- Backs the hinge side of an oven's inner door, a pan of 1.5 mm 304 sheet. Two hinges hang this door on the cabinet, and two more hang an outer door on it.
- Datum: the door's front face and mid-height. Inside the pan, the side is flat from 3 to 26 mm behind the face.
- M6 × 12 bolts come in from outside, through a 1.2 mm washer, a 2 mm hinge leaf and the sheet. Cabinet hinges: 15 mm behind the face, at ±181 and ±219 mm. Outer door's hinges: 9.3 mm behind it, at ±114 and ±152 mm.
- Both doors weigh about 14 kg: 7.5 kg of sheet, 4.4 kg of glass and 2 kg of fittings. Their centre is 264 mm from the hinge axis.
- With the door shut for hanging the outer one, no spanner reaches inside.
- 300 ovens a year, one bar in each.

M6 has a 1 mm pitch, so the door's 1.5 mm sheet would hold one and a half turns of thread. Nuts are no answer where a spanner can't reach. A tapped bar welded inside the pan gives every bolt a fixed thread.

At 6 mm thick it offers six turns. The bolts reach 12 − 1.2 − 2 − 1.5 = 7.3 mm past the sheet, so they use them all.

The doors pull at the upper cabinet hinge with 14 × 9.81 × 264 / 400 = 91 N. One bar, 462 mm long, holds all eight bolts. It leads the outer door's weight straight to the cabinet hinges and spreads the pull along the thin side. It also keeps both pairs of hinges in line.

The 20 mm width starts where the pan's bend ends and stops 3 mm short of its edge. Flat 304 bar comes in this section, so it is only sawn, drilled and tapped, and it welds to the door.

The part in build123d (millimetres):

```python
"""Inner hinge bar.

x runs backward from the bar's middle, 13 mm behind the door's front face, and y upward from mid-height.
The face at z = 0 lies against the pan's side. OUTER_X, INNER_BAR_X and the pins' x count from the
cabinet's front, 35 mm behind the door's front face.
"""

from math import radians, tan
from build123d import *

WIDTH = 520
SIDE = WIDTH / 2
OUTER_X = -64
OUTER_T = 24
KNUCKLE_R = 4.1
BOLT_X = 16
BOLT_SPAN = 38
BACKING_T = 6
INNER_BAR_W = 20
INNER_BAR_X = -22
INNER_HINGE_Z, OUTER_HINGE_Z = (-200, 200), (-133, 133)
INNER_PIN = (-4, -SIDE - KNUCKLE_R)
OUTER_PIN = (OUTER_X + OUTER_T - KNUCKLE_R * tan(radians(22.5)), -SIDE - KNUCKLE_R)
BACKING_HOLES = [(0, -BOLT_SPAN / 2), (0, BOLT_SPAN / 2)]
OUTER_BAR_HOLES = [(0, z + up) for z in OUTER_HINGE_Z for _, up in BACKING_HOLES]
INNER_BAR_HOLES = [(INNER_PIN[0] - BOLT_X - INNER_BAR_X, z + up) for z in INNER_HINGE_Z for _, up in BACKING_HOLES]
INNER_BAR_HOLES += [(OUTER_PIN[0] + BOLT_X - INNER_BAR_X, z) for _, z in OUTER_BAR_HOLES]
DOWN = (Align.CENTER, Align.CENTER, Align.MAX)
width = INNER_BAR_W
holes = INNER_BAR_HOLES

with BuildPart() as p:
    Box(width, 2 * (max(y for _, y in holes) + 12), BACKING_T, align=DOWN)
    with Locations(holes):
        Hole(3)

result = p.part
```
